Two belt drives in a positioning table each need their belt gripped to the part they move.

- Belt: GT2 profile, 2 mm pitch, 6 mm wide, back 0.6 mm thick, teeth facing this part.
- Pull: 36 N at most, in either direction, without slip.
- The moved part supports the belt's back in a rebate 0.5 mm deep.
- Screw positions, M3, measured from the belt's middle to one side: 8 and 20 mm on one axis, 8 and 14 mm on the other.
- The belt's return run lies 12.2 mm away on the toothed side. Screw heads 3 mm high must also pass it.
- Along the belt, 25 mm is free.
- Indoors, dry. 40 a year, with one design for both axes if possible.

Friction on a smooth face would depend on screw torque, so the clamp takes the belt by its teeth. Nine whole grooves at 2 mm pitch share the 36 N, 4 N each. A 1.5 mm ball mill cuts them 0.7 mm deep, straight across the piece, which needs no special cutter.

Two more grooves of the same size, 10 mm either side of the middle, are half open at the ends and let the clamp close on the belt. The whole grooves end 8 mm from the middle, and the next teeth, at 10 mm, stand half under the clamp's ends. The belt is 1.4 mm thick there with its tooth, and under a flat face it would have only the 0.5 mm of the rebate.

The part is a 20 × 29 × 4 mm block of 6061-T6, milled and anodised. With a 3 mm screw head it takes 7 of the 12.2 mm between the runs. The belt's back is 0.6 mm thick in a 0.5 mm rebate, so tightening squeezes it by 0.1 mm.

Three clearance holes at 8, 14 and 20 mm from the belt's middle serve both axes; each uses two. The edge beyond the belt stands 5 mm from its middle, so the grooves cover the full width with 2 mm to spare.

The model, in OpenSCAD:

```openscad
// Belt clamp. Grooved at the belt's pitch, to take its teeth.

$fn = 96;
eps = 0.01;

belt_pitch = 2;
clamp_l = 20;
clamp_w = 29;
clamp_t = 4;
clamp_edge = 5;
clamp_screws = [8, 14, 20];  // from the belt's middle
screw_clear = 3.4;  // M3

clamp_groove_d = 1.5;
clamp_groove_depth = 0.7;
clamp_grooves = [for (k = [-5:5]) k * belt_pitch];  // the outer two, half open, clear the teeth under the clamp's ends

module grooves() {
    for (x = clamp_grooves)
        translate([x, 0, clamp_groove_d / 2 - clamp_groove_depth])
            rotate([90, 0, 0])
                cylinder(d = clamp_groove_d, h = 2 * clamp_w, center = true);
}

module clamp_holes() {
    for (y = clamp_screws)
        translate([0, -y, -clamp_t - eps])
            cylinder(d = screw_clear, h = clamp_t + 2 * eps);
}

module clamp() {
    difference() {
        translate([-clamp_l / 2, clamp_edge - clamp_w, -clamp_t])
            cube([clamp_l, clamp_w, clamp_t]);
        grooves();
        clamp_holes();
    }
}

clamp();
```
